On a drumming toy, a hand-set lever tips a rubber band (1.5 x 1 mm, 0.3 N) 17° forward at the left shoulder to make the beat harder, and it must stay where it is put. From the shoulder axis and the robot's middle plane, it turns in a 3.6 mm socket between 22.1 and 15.6 mm out; round that stand two stops 39° apart, from 11° behind upright to 28° ahead of it, up to 5.65 mm radius and 20.3 mm out, and midway a ridge of 4.2 mm radius that ends 14.6 mm out. The lever also carries the drumstick, which has a 4.1 mm bore from 22.3 to 29 mm, is 5.6 mm high and rises to 9° above level, with the band crossing over it about 12 mm ahead; peg heads reach 34 mm out and come within 15.6 mm behind the axis. A finger may push the lever's end sideways with 3 N, and 100,000 are needed each year.

ABS serves both for the spring that clicks and for the shell, so the lever is one injection moulding, with 1.2 mm side walls and an outer face mostly 1.4 to 1.6 mm thick.

- **Pivot:** a 3.9 mm journal carries the stick, and a solid 3.56 mm pin beyond it enters the shoulder. With 3 N on the tail, 18.5 mm back, the pin sees 3 × 18.5 / 4.4 = 13 MPa. It bottoms in its socket and leaves the stick free. Short ribs hold it until the band pulls the lever inward.
- **Click:** a tongue about 22° wide at its tip moves 17° between the stops. Its nib, at 3.9 mm radius, rides 0.3 mm over the ridge and bends the tongue outward; how long the click lasts has to be tested.
- **Band:** a groove 1.8 mm wide holds it 4.4 mm above the axis when level, where the rising stick barely touches it. Tipped forward, it lies nearly 4 mm lower.
- **Tail:** it flares outward by 29° and passes outside the peg heads.

Two studs and a raised step complete the outline.

CAD program (build123d, mm):

```python
"""Left lever."""

from math import copysign, cos, radians, sin, tan
from build123d import *

DRAFT = 0.8
CRUSH, RIB_D = 0.2, 0.7  # push fits grip by crush ribs, this much too large on the diameter
FINE_RIB_D, RIB_L = 0.3, 1.7  # what a child pushes together has finer and shorter ribs
LEAD = 0.3  # lead-in on pins and sockets
CHEST_X = 15.0
SHOULDER_X = 22.1
PIVOT_D, JOURNAL_D, PIVOT_END = 3.6, 3.9, 15.6
PIVOT_GRIP = 1.5  # length of the ribs on the lever's pin
STICK_HUB_X = 29.0
LEVER_X, LEVER_WALL = (30.2, 34.6), 1.2
LEVER_KINK, LEVER_Z = 2.4, (-7.5, 5.4)
LEFT_FLARE = 29
LEFT_TAIL = (18.5, -6.0, 6.6)
LEFT_STEP = (11.5, 7.0)  # where the raised part of the left tail ends
TUBE_Z, TUBE_D, TUBE_END = 6.25, 4.5, 20.6
TONGUE_R, TONGUE_SPREAD, TONGUE_DRAFT = (4.3, 5.75), 11, 2.6  # the lever's spring tongue, between its two stops
NIB_R = 3.9
GROOVE_Y, GROOVE_Z, GROOVE_X = (-13.3, -11.5), (-6.1, 4.4), 34.1
LEVER_RIB = (-15.4, GROOVE_Y[0], -7.9, 5.7)
LEVER_STUD = (32.4, -7.7)
PLANES = {"x": Plane.YZ, "y": Plane.XZ, "z": Plane.XY}
WAYS = {"x": Vector(1, 0, 0), "y": Vector(0, 1, 0), "z": Vector(0, 0, 1)}


def polar(r, angle, origin=(0, 0)):
    return origin[0] + r * cos(radians(angle)), origin[1] + r * sin(radians(angle))


def outline(*corners):
    """A polygon; a third number rounds that corner."""
    with BuildSketch() as sketch:
        Polygon(*[c[:2] for c in corners], align=None)
        for c in corners:
            if len(c) > 2 and c[2]:
                fillet(sketch.vertices().sort_by_distance((c[0], c[1], 0))[0], c[2])
    return sketch.sketch


def rect(u0, u1, v0, v1, r=0):
    return outline((u0, v0, r), (u1, v0, r), (u1, v1, r), (u0, v1, r))


def disc(u, v, d):
    with BuildSketch() as sketch:
        with Locations((u, v)):
            Circle(d / 2)
    return sketch.sketch


def sector(r0, r1, start, end):
    with BuildSketch() as sketch:
        with BuildLine():
            for r in (r0, r1):
                ThreePointArc(polar(r, start), polar(r, (start + end) / 2), polar(r, end))
            for angle in (start, end):
                Line(polar(r0, angle), polar(r1, angle))
        make_face()
    return sketch.sketch


def flipped(corners, u=1, v=1):
    return [(u * c[0], v * c[1], *c[2:]) for c in corners]


def both_sides(corners):
    """The whole outline from its right half."""
    return [*corners, *flipped(corners[::-1], u=-1)]


def prism(sketch, axis, start, end, draft=0, edge=0, lead=0):
    """The sketch drawn along an axis. It narrows by the draft; edge rounds and lead chamfers its far end."""
    way = WAYS[axis] * (1 if end > start else -1)
    face = Pos(WAYS[axis] * start) * PLANES[axis].location * sketch.face()
    solid = Solid.extrude(face, way * abs(end - start))
    if draft:
        flanks = [f for f in solid.faces() if abs(f.normal_at().dot(way)) < 0.5]
        solid = solid.draft(flanks, Plane(WAYS[axis] * start, z_dir=way), draft)
    rim = max(solid.faces(), key=lambda f: f.center().dot(way)).outer_wire().edges()
    if edge:
        solid = solid.fillet(edge, rim)
    return solid.chamfer(lead, None, rim) if lead else solid


def pad(sketch, axis, start, end, draft=DRAFT, **rim):
    add(prism(sketch, axis, start, end, draft, **rim))


def pocket(sketch, axis, start, end, draft=DRAFT, **rim):
    add(prism(sketch, axis, start, end, draft, **rim), mode=Mode.SUBTRACT)


def trim(sketch, axis, start, end):
    add(prism(sketch, axis, start, end), mode=Mode.INTERSECT)


def crush_ribs(at, d, axis, start, end, rib_d):
    for angle in range(0, 360, 90):
        pad(disc(*polar((d + CRUSH - rib_d) / 2, angle, at), rib_d), axis, start, end, draft=0, lead=min(0.2, rib_d / 3))


def pin(at, d, axis, start, end, grip=None, rib_d=FINE_RIB_D):
    """A push pin for a socket of diameter d: a drafted core, and crush ribs as far as grip."""
    pad(disc(*at, d - 0.04), axis, start, end, 0.6, lead=LEAD)
    crush_ribs(at, d, axis, start, start + copysign(RIB_L, end - start) if grip is None else grip, rib_d)


def detent_tooth(crest, root):
    """A blunt tooth at the radius crest above a pivot; root is how much further out its foot lies."""
    return outline(*both_sides([(0.15, crest), (0.15 + abs(root) * tan(radians(40)), crest + root)]))


def lever_plan(x, flare):
    """All that lies inside the line x, which flares outward behind the pivot to clear the pegs' heads."""
    rate = tan(radians(flare))
    return outline((0, -40), (x, -40), (x, LEVER_KINK), (x + 30 * rate, LEVER_KINK + 30), (0, LEVER_KINK + 30))


def band_lever(flare, end, bottom, top):
    """The lever's body: a shell open toward the stick, the band's groove, the cross tube and the pivot."""
    (x0, x1), (z0, z1), far = LEVER_X, LEVER_Z, LEVER_X[1] + 9
    pad(outline((GROOVE_Y[1], z0), (LEVER_KINK, z0), (end, bottom, 0.6), (end, top, 0.6), (LEVER_KINK, z1), (GROOVE_Y[1], z1)), "x", x0, far, 0.6)
    trim(lever_plan(x1, flare), "z", -20, 20)
    pad(rect(GROOVE_Y[0] - 0.5, GROOVE_Y[1] + 0.5, *GROOVE_Z), "x", x0, GROOVE_X, 0.6, lead=0.5)
    pad(rect(*LEVER_RIB, 0.8), "x", x0, x1, edge=0.4)
    w, front, step = LEVER_WALL, LEVER_RIB[0] + LEVER_WALL, GROOVE_Y[1] + LEVER_WALL
    room = outline((front, GROOVE_Z[0] + w), (step, GROOVE_Z[0] + w), (step, z0 + w), (LEVER_KINK, z0 + w), (end - w, bottom + w),
                   (end - w, top - w), (LEVER_KINK, z1 - w), (step, z1 - w), (step, GROOVE_Z[1] - w), (front, GROOVE_Z[1] - w))
    add(prism(room, "x", x0, far, 0.6) & prism(lever_plan(x1 - 1.6, flare), "z", -20, 20), mode=Mode.SUBTRACT)
    pocket(lever_plan(x0, flare), "z", -20, 20, 0)
    for z in (-5.6, 1.8):
        add(prism(rect(LEVER_KINK + 0.5, LEVER_KINK + 2.7, z, z + 2), "x", x0, far) - prism(lever_plan(x1 - 0.4, flare), "z", -20, 20), mode=Mode.SUBTRACT)
    pad(disc(0, TUBE_Z, TUBE_D), "x", x0, x1, edge=0.4)
    pad(disc(0, TUBE_Z, TUBE_D), "x", x0, TUBE_END, 0.6, edge=0.3)
    pad(sector(*TONGUE_R, 90 - TONGUE_SPREAD - TONGUE_DRAFT, 90 + TONGUE_SPREAD + TONGUE_DRAFT), "x", x1 - 1, CHEST_X - 2, 0.6)
    pad(detent_tooth(NIB_R, 0.7), "x", x1 - 1, CHEST_X - 2, 0)
    pocket(disc(0, TUBE_Z, 1.8), "x", CHEST_X - 3, TUBE_END + 3, 0.6)
    pad(rect(-1.7, 1.7, 0, TUBE_Z), "x", x1 - 1, STICK_HUB_X + 0.4)
    pad(disc(0, 0, JOURNAL_D + 1.3), "x", x1 - 1, STICK_HUB_X + 0.2)
    # journal for the stick, then a solid pin that bottoms and leaves the stick free; short ribs keep it in until the band draws it inward
    pad(disc(0, 0, JOURNAL_D), "x", STICK_HUB_X + 0.2, SHOULDER_X)
    pin((0, 0), PIVOT_D, "x", SHOULDER_X, PIVOT_END, grip=SHOULDER_X - PIVOT_GRIP, rib_d=RIB_D)


with BuildPart() as lever:
    band_lever(LEFT_FLARE, *LEFT_TAIL)
    step = outline((LEVER_KINK, LEVER_Z[1] - 0.6), (LEFT_STEP[0], LEVER_Z[1]), LEFT_STEP, (LEVER_KINK, LEFT_STEP[1] - 0.6))
    add(prism(step, "x", LEVER_X[0], LEVER_X[1] + 9, 0.6) & prism(lever_plan(LEVER_X[1], LEFT_FLARE) - lever_plan(LEVER_X[0], LEFT_FLARE), "z", -20, 20))
    for start, end in ((4.8, 9.8), (-6.9, -11.2)):
        pad(disc(*LEVER_STUD, 3.0), "z", start, end, 0, lead=0.5)
    pad(rect(-4.8, -3.2, 4.8, 7.4), "x", LEVER_X[0], LEVER_X[0] + 2.4, 0)
    mirror(about=Plane.YZ, mode=Mode.REPLACE)

result = lever.part
```
